Design the part that closes a small suction fan from above and carries its motor. Origin: fan axis at the casing's underside; x forward, z up.

- The casing's rim lies at z = 16: a spiral 2 mm thick, inner radius 37 to 52 mm, with an outlet to the rear. Its 6 mm screw bosses, tips at z = 17, stand at (-14, 56.2), (50.6, -9) and (-29.3, -35).
- The impeller's back is a disc at z = 13. Vanes on it, between 13 and 25 mm radius, reach z = 14.8 and draw cooling air down through the motor.
- Motor: 27.7 mm can, face at z = 18, 10 mm boss, M2.5 holes at y = ±8, four 3.5 mm vents on a 16 x 11 mm grid. M2.5 x 4 screws may enter by 2 mm.
- A rubber sleeve, 31.7 mm outside and 12 mm long, surrounds the can's lower end.
- Behind the fan an exhaust chamber needs a roof: side walls at y = ±59, tops at z = 15.8, from x = -46 to a curved rear wall (x = -75.8 in the middle, -69.6 at the sides).
- 13,000 rpm, 10 mN m; 30,000 a year.

Motor, casing and exhaust chamber all meet at one level, so a single flat ABS plate from z = 16 to 18 serves them. It follows the spiral's outline and runs on to the rear wall, which it clears by 0.4 mm, as the chamber's roof.

The plate's 2 mm leave 2 mm of each 4 mm screw in the motor, and 1.2 mm of air above the impeller's vanes. The screws' heads, 5 mm across and 2.1 mm high, hang down to z = 13.9: they stay within 10.5 mm radius, inside the vanes, and clear the disc by 0.9 mm. The motor's boss centres in a 10.15 mm hole. Four 4 mm holes lie under the vents, half a millimetre larger, so a small offset doesn't choke the cooling air.

A ring 12 mm high holds the rubber sleeve. Its bore narrows from 31.7 mm at the mouth to 31.4 mm at the foot: the sleeve starts easily and ends up tight. Four low ribs brace the ring against the plate.

Three ears have sockets for the casing's bosses, which align the impeller with its inlet before the screws go in.

CAD program (OpenSCAD, mm):

```openscad
/*
Fan cover, with its origin on the fan's axis at the casing's underside.

SHELL_ROWS (the machine's body) and EXHAUST_X are measured from the machine's own origin, where the fan's axis lies at x = FAN_X.
*/

$fn = 96;
eps = 0.01;

WALL = 2.2;  // shells
THIN_WALL = 2;  // inner mouldings
DRAFT = 0.7;
BOSS_D = 6;
CLEAR_D = 3.2;
EAR_D = 9.4;  // a screw ear, and how far its boss enters it
EAR_T = 3;
SPIGOT = 1;
WIDEST_X = -15;
SEAM_Z = 42;
SHELL_ROWS = [[SEAM_Z, -186, 161, 164.5, 2.42, 2.7]];
EXHAUST_X = -154;  // the chamber between the fan's outlet and the grille in the rear wall
EXHAUST_HALF = 59;
FAN_X = -108;
SCROLL_R = [37, 52];
SCROLL_H = 16;
SCROLL_END_X = -50;
SCROLL_SIDE_Y = 26.2;
COVER_EARS = [[-14, 56.2, -90], [50.6, -9, 170], [-29.3, -35, 50]];
FAN_MOTOR_D = 27.7;
FAN_BOSS_D = 10;
FAN_PITCH = 16;
FAN_VENT_D = 3.5;
FAN_VENT_GRID = [16, 11];
DAMPER_T = 2;
DAMPER_H = 12;
SIDES = [1, -1];  // left, right

face = SCROLL_H + THIN_WALL;
seat = FAN_MOTOR_D + 2 * DAMPER_T;

// How far a drafted face moves over that height.
function lean(height, angle = DRAFT) = abs(height) * tan(angle);

function total(v, i = 0) = i < len(v) ? v[i] + total(v, i + 1) : [0, 0];

// Tangents of the smooth closed cubic through evenly timed points.
function tangents(p) = let (n = len(p), z = sqrt(3) - 2) [
    for (i = [0 : n - 1])
        sqrt(3) / 2 * total([
            for (j = [-8 : 8])
                pow(z, abs(j)) * (p[(i + j + 1 + n) % n] - p[(i + j - 1 + n) % n])
        ])
];

// One smooth closed curve through the points.
function loop(p, steps = 16) = let (n = len(p), m = tangents(p)) [
    for (i = [0 : n - 1], k = [0 : steps - 1])
        let (t = k / steps, t2 = t * t, t3 = t2 * t, next = (i + 1) % n)
            p[i] * (2 * t3 - 3 * t2 + 1) + m[i] * (t3 - 2 * t2 + t)
            + p[next] * (3 * t2 - 2 * t3) + m[next] * (t3 - t2)
];

// A rounded oblong. Fullness 2 is an ellipse, higher is squarer.
function oval(rear, front, half, full_rear, full_front, centre = WIDEST_X, count = 32) = loop([
    for (k = [0 : count - 1])
        let (
            c = cos(360 * k / count),
            s = sin(360 * k / count),
            reach = c > 0 ? front - centre : centre - rear,
            full = c > 0 ? full_front : full_rear,
            r = pow(pow(abs(c), full) + pow(abs(s), full), -1 / full)
        )
        [centre + reach * r * c, half * r * s]
]);

function arc_centre(a, b, c) =
    let (u = b - a, v = c - a, d = 2 * (u.x * v.y - u.y * v.x))
    a + [v.y * (u * u) - u.y * (v * v), u.x * (v * v) - v.x * (u * u)] / d;

// Counterclockwise arc from a through b toward c, without its last point.
function arc(a, b, c, steps = 48) =
    let (
        o = arc_centre(a, b, c),
        r = norm(a - o),
        start = atan2(a.y - o.y, a.x - o.x),
        sweep = (atan2(c.y - o.y, c.x - o.x) - start + 360) % 360
    )
    [for (i = [0 : steps - 1]) o + r * [cos(start + sweep * i / steps), sin(start + sweep * i / steps)]];

// A 2D shape between two heights, with square edges.
module plate(z0, z1) {
    translate([0, 0, z0]) linear_extrude(z1 - z0) children();
}

// A hole through the cover's plate.
module drum(d) {
    translate([0, 0, SCROLL_H - eps]) cylinder(d = d, h = THIN_WALL + 2 * eps);
}

// A rectangle with round corners, given by its sides.
module between(x0, x1, y0, y1, r) {
    offset(r = r)
        translate([x0 + r, y0 + r]) square([x1 - x0 - 2 * r, y1 - y0 - 2 * r]);
}

// The body's outline at the seam, drawn in by inset.
module seam_line(inset) {
    row = SHELL_ROWS[0];
    polygon(oval(row[1] + inset, row[2] - inset, row[3] - inset, row[4], row[5]));
}

// Screw ears that lie at height z; each reaches to its wall.
module ears(places, z) {
    for (place = places)
        translate([place.x, place.y]) rotate(place[2])
            plate(z, z + EAR_T) {
                circle(d = EAR_D);
                translate([0, -EAR_D / 2]) square([9, EAR_D]);
            }
}

// In each ear the screw's hole, and a socket for the tip of its boss.
module ear_holes(places, z) {
    r = BOSS_D / 2 + 0.12;
    for (place = places)
        translate([place.x, place.y, z])
            rotate_extrude()
                polygon([
                    [0, -eps], [r + 0.25, -eps], [r + 0.25, 0], [r, SPIGOT],
                    [CLEAR_D / 2, SPIGOT], [CLEAR_D / 2, EAR_T + eps], [0, EAR_T + eps]
                ]);
}

// The volute with its outlet, which points to the rear.
module scroll_line(grow) {
    inner = SCROLL_SIDE_Y - grow;
    tongue = 180 - asin(inner / (SCROLL_R[0] + grow));
    points = [
        for (k = [0 : 8])
            let (
                r = SCROLL_R[0] + (SCROLL_R[1] - SCROLL_R[0]) * k / 8 + grow,
                a = tongue + (450 - tongue) * k / 8
            )
            r * [cos(a), sin(a)]
    ];
    polygon(concat(
        [for (k = [0 : 2 : 6]) each arc(points[k], points[k + 1], points[k + 2])],
        [points[8], [SCROLL_END_X, points[8].y], [SCROLL_END_X, inner]]
    ));
}

// Roof of the exhaust chamber; it follows the base's rear wall.
module roof() {
    translate([-FAN_X, 0])
        intersection() {
            seam_line(WALL + 0.4);
            between(-200, EXHAUST_X + 18, -EXHAUST_HALF, EXHAUST_HALF, 3);
        }
}

// An upright rib that narrows by the draft.
module rib(size, height) {
    linear_extrude(height, scale = [1 - 2 * lean(height) / size.x, 1 - 2 * lean(height) / size.y])
        square(size, center = true);
}

difference() {
    union() {
        plate(SCROLL_H, face) {
            scroll_line(THIN_WALL);
            roof();
        }
        ears(COVER_EARS, SCROLL_H);
        translate([0, 0, face])
            cylinder(d1 = seat + 3.4 + 2 * lean(DAMPER_H), d2 = seat + 3.4, h = DAMPER_H);
        for (a = [45 : 90 : 315])
            rotate(a) translate([seat / 2 + 7, 0, face]) rib([12, 1.4], 4);
    }

    translate([0, 0, face])
        cylinder(d1 = seat - 0.3, d2 = seat - 0.3 + 2 * lean(DAMPER_H + eps), h = DAMPER_H + eps);

    drum(FAN_BOSS_D + 0.15);  // 365 motor: boss 10, two M2.5 at 16
    for (side = SIDES)
        translate([0, side * FAN_PITCH / 2]) drum(2.7);
    for (x = SIDES, y = SIDES)  // under the vents in the motor's face
        translate([x * FAN_VENT_GRID.x / 2, y * FAN_VENT_GRID.y / 2]) drum(FAN_VENT_D + 0.5);

    ear_holes(COVER_EARS, SCROLL_H);
}
```
